This piece joins a drone's motor and its speed controller to the end of a carbon arm. Datum: where the rotor's axis crosses the tube's; x outward, z up.
- Tube: 30 outside, 27 bore, ends at x -57. A separate cap closes over it from above, with M3 screws at x -81.5 and -62.5, y ±20.
- Motor: 70 across, seat at z 5, spigot 28, four M4 from below on a 52 circle at 60, 120, 240 and 300°.
- Controller: 84 x 35 x 19, centred at x -12.5, top at z 0. Its ears bear at z -16, M3 at x 21.5 and -46.5, y ±21. It needs open air below.
- Three 3.4 mm motor leads pass into the tube. So do the controller's own six, up to 4.2 mm thick, from its end at x -54.5.
- The motor's cooling air, and any rain, must leave downward.
- Load: 137 N up and 4.2 N m about the rotor's axis.
- 160 a year.

Motor seat, controller seat and tube saddle must be true to each other, or the thrust leans. Milling from one block of 6061-T6 gives that, and 160 a year don't repay a casting die.

The pod is a cup, 70 in diameter and open below, with a 3.5 deck under the motor. Its 63 mm room leaves air on both sides of the controller, which touches only with its ears. Four curved windows, 12 wide and about 1,100 mm² in all, lie between the motor screws and let air and rain through. Only the two short ones, 160 mm² each, open beside the controller. The two long ones lie over it, and what they pass must turn aside through the 1.5 gap above its top: 2 x 43 x 1.5 = 130 mm². So count on about 450 mm² for the motor's air.

The neck reaches to x -87, so its lower half-shell holds 30 mm of tube. With the cap it leaves a gap of 0.8, so the screws grip the tube before the ears meet. At the tube's end the thrust gives 137 x 57 = 7.8 N m.

Between tube and motor the neck carries on as a closed crown over the leads, with a channel 14 wide for the motor's three. The controller's six run below it, straight into the tube.

The part in FreeCAD (millimetres):

```python
"""Motor mount."""

import math

import FreeCAD as App
import Part
from FreeCAD import Vector

ARM_L = 455  # hinge pin to rotor axis
CORNERS = [(-1, -1), (-1, 1), (1, 1), (1, -1)]  # signs of x and y for the controller's four screws
PITCH = {3: 0.5, 4: 0.7, 5: 0.8}  # ISO metric coarse
CLEAR = {3: 3.4, 4: 4.5, 5: 5.5}  # ISO 273 medium
LEAD_IN = 0.5
LINER_FLANGE_T = 2
TUBE_D = 30
TUBE_BORE = 27
TUBE_L = 366
KNUCKLE_FLOOR = 30
TUBE_X = KNUCKLE_FLOOR + LINER_FLANGE_T
POD_D, POD_BOTTOM, POD_TOP = 70, -16, 5
POD_DECK = 3.5
POD_ROOM_D, POD_ROOM_END, POD_ROOM_FILLET = 63, 17.5, 5.5  # open below: the motor's air leaves here, on both sides of the controller
NECK_D, NECK_END, NECK_FILLET = 35, -87, 5.5
TUBE_END = TUBE_X + TUBE_L - ARM_L
CROWN_END, CROWN_WALL, CROWN_FILLET = -37, 3, 6.5  # the neck runs on to the motor, over the leads
EAR_W = 48
EAR_T = 6.5
CLAMP_GAP = 0.8
CLAMP_SCREWS = [(x, y) for x in (-81.5, -62.5) for y in (-20, 20)]
ESC = (84, 35, 19)
ESC_R = 5
ESC_X = -12.5
ESC_PLAY = 0.5
ESC_SCREWS = [(ESC_X + x * 34, y * 21) for x, y in CORNERS]
ESC_THREAD_L = 7
PHASE_CHANNEL = (-34.5, 25, 14, 5.5)
MOTOR_CIRCLE = 52
MOTOR_ANGLES = (60, 120, 240, 300)
SPIGOT_D = 28
MOTOR_SCREWS = [(MOTOR_CIRCLE / 2 * math.cos(math.radians(a)), MOTOR_CIRCLE / 2 * math.sin(math.radians(a))) for a in MOTOR_ANGLES]
WINDOW_R, WINDOW_W, WINDOWS = 23.5, 12, [(0, 56), (90, 10), (180, 56), (270, 10)]  # middle and arc; air and rain go down through base and mount
ALONG_X = Vector(1, 0, 0)


def line(a, b):
    return Part.LineSegment(a, b).toShape()


def arc(a, b, c):
    return Part.Arc(a, b, c).toShape()


def prism(edges, along):
    return Part.Face(Part.Wire(edges)).extrude(along)


def polar(r, angle, z=0):
    return Vector(r * math.cos(math.radians(angle)), r * math.sin(math.radians(angle)), z)


def tap_drill_depth(d, depth):
    return depth + 3 * PITCH[d]


def tapped_hole(d, depth):
    """A blind thread that runs up from z = 0, with the rest of its tap drill."""
    core, deep = (d - PITCH[d]) / 2, tap_drill_depth(d, depth)
    thread = Part.makeCylinder(d / 2, depth)
    drill = Part.makeCylinder(core, deep - depth, Vector(0, 0, depth))
    tip = Part.makeCone(core, 0, core * math.tan(math.radians(20)), Vector(0, 0, deep))
    return thread.multiFuse([drill, tip])


def blend(r, flat, fillet):
    """The fillet between a line at y = flat and a circle round the origin, on the +x side:
    its end on the line, its middle and its end on the circle. A negative fillet lies inside the circle."""
    away = flat + fillet
    centre = Vector(math.sqrt((r + fillet) ** 2 - away ** 2), away, 0)
    inward = centre * (-1 / (r + fillet))
    middle = (inward + Vector(0, -1, 0)).normalize()
    return [Vector(centre.x, flat, 0), centre + middle * fillet, centre + inward * fillet]


def neck_half(x, length, ear, fillet, side, gap=0):
    """Half of the neck with its ears: above the tube's axis (1) or below (-1)."""
    corner = blend(NECK_D / 2, ear, fillet)
    right = [Vector(x, p.x, side * p.y) for p in corner]
    left = [Vector(x, -p.x, side * p.y) for p in corner]
    ears = Part.makePolygon([
        left[0],
        Vector(x, -EAR_W / 2, side * ear),
        Vector(x, -EAR_W / 2, side * gap / 2),
        Vector(x, EAR_W / 2, side * gap / 2),
        Vector(x, EAR_W / 2, side * ear),
        right[0],
    ])
    top = arc(right[2], Vector(x, 0, side * NECK_D / 2), left[2])
    return prism(ears.Edges + [arc(*right), top, arc(*reversed(left))], ALONG_X * length)


def pod_outline():
    corner = blend(POD_D / 2, EAR_W / 2, NECK_FILLET)
    upper = [Vector(-p.x, p.y, POD_BOTTOM) for p in corner]
    lower = [Vector(-p.x, -p.y, POD_BOTTOM) for p in corner]
    neck = Part.makePolygon([
        upper[0],
        Vector(TUBE_END, EAR_W / 2, POD_BOTTOM),
        Vector(TUBE_END, -EAR_W / 2, POD_BOTTOM),
        lower[0],
    ])
    front = arc(lower[2], Vector(POD_D / 2, 0, POD_BOTTOM), upper[2])
    return prism(neck.Edges + [arc(*lower), front, arc(*reversed(upper))], Vector(0, 0, POD_TOP - POD_BOTTOM))


def pod_room():
    height = POD_TOP - POD_DECK - POD_BOTTOM
    corner = blend(POD_ROOM_D / 2, POD_ROOM_END, -POD_ROOM_FILLET)
    upper = [Vector(p.y, p.x, POD_BOTTOM) for p in corner]
    lower = [Vector(p.y, -p.x, POD_BOTTOM) for p in corner]
    back = arc(upper[2], Vector(-POD_ROOM_D / 2, 0, POD_BOTTOM), lower[2])
    room = prism([line(lower[0], upper[0]), arc(*upper), back, arc(*reversed(lower))], Vector(0, 0, height))

    length, width = ESC[0] + 2 * ESC_PLAY, ESC[1] + 2 * ESC_PLAY
    esc = Part.makeBox(length, width, height, Vector(ESC_X - length / 2, -width / 2, POD_BOTTOM))
    uprights = [e for e in esc.Edges if e.BoundBox.ZLength > height / 2]
    esc = esc.makeFillet(ESC_R + ESC_PLAY, uprights)
    return room.fuse(esc).removeSplitter()


def air_windows():
    windows = []
    inner, outer = WINDOW_R - WINDOW_W / 2, WINDOW_R + WINDOW_W / 2
    for middle, sweep in WINDOWS:
        start, end = middle - sweep / 2, middle + sweep / 2
        windows.append(prism([
            arc(polar(outer, start), polar(outer, middle), polar(outer, end)),
            arc(polar(outer, end), polar(WINDOW_R, end) + polar(WINDOW_W / 2, end + 90), polar(inner, end)),
            arc(polar(inner, end), polar(inner, middle), polar(inner, start)),
            arc(polar(inner, start), polar(WINDOW_R, start) + polar(WINDOW_W / 2, start - 90), polar(outer, start)),
        ], Vector(0, 0, POD_TOP)))
    return windows


def phase_channel():
    x, length, width, height = PHASE_CHANNEL
    r = width / 2
    x1, x2 = x - length / 2 + r, x + length / 2 - r
    return prism([
        line(Vector(x1, -r, 0), Vector(x2, -r, 0)),
        arc(Vector(x2, -r, 0), Vector(x2 + r, 0, 0), Vector(x2, r, 0)),
        line(Vector(x2, r, 0), Vector(x1, r, 0)),
        arc(Vector(x1, r, 0), Vector(x1 - r, 0, 0), Vector(x1, -r, 0)),
    ], Vector(0, 0, height))


crown = neck_half(TUBE_END, CROWN_END - TUBE_END, POD_TOP, CROWN_FILLET, 1)
clamp = neck_half(NECK_END, TUBE_END - NECK_END, EAR_T, NECK_FILLET, -1, CLAMP_GAP)
clamp = clamp.cut(Part.makeCylinder(TUBE_D / 2, TUBE_END - NECK_END, Vector(NECK_END, 0, 0), ALONG_X))
mount = pod_outline().multiFuse([crown, clamp]).removeSplitter()

mount = mount.cut(pod_room())
mount = mount.cut(phase_channel())
mount = mount.cut(Part.makeCylinder(SPIGOT_D / 2, POD_TOP))
for x, y in MOTOR_SCREWS:
    mount = mount.cut(Part.makeCylinder(CLEAR[4] / 2, POD_TOP, Vector(x, y, 0)))
for window in air_windows():
    mount = mount.cut(window)

# The chamfer at the mouth of the spigot's bore
mount = mount.cut(Part.makeCone(SPIGOT_D / 2 - LEAD_IN, SPIGOT_D / 2 + LEAD_IN, 2 * LEAD_IN, Vector(0, 0, POD_TOP - 2 * LEAD_IN)))

mount = mount.cut(Part.makeCylinder(TUBE_BORE / 2, CROWN_END - CROWN_WALL - TUBE_END, Vector(TUBE_END, 0, 0), ALONG_X))
for x, y in ESC_SCREWS:
    mount = mount.cut(tapped_hole(3, ESC_THREAD_L).translated(Vector(x, y, POD_BOTTOM)))
for x, y in CLAMP_SCREWS:
    mount = mount.cut(Part.makeCylinder(3 / 2, 2 * EAR_T, Vector(x, y, -2 * EAR_T)))

result = mount.removeSplitter()
Part.show(result)
```
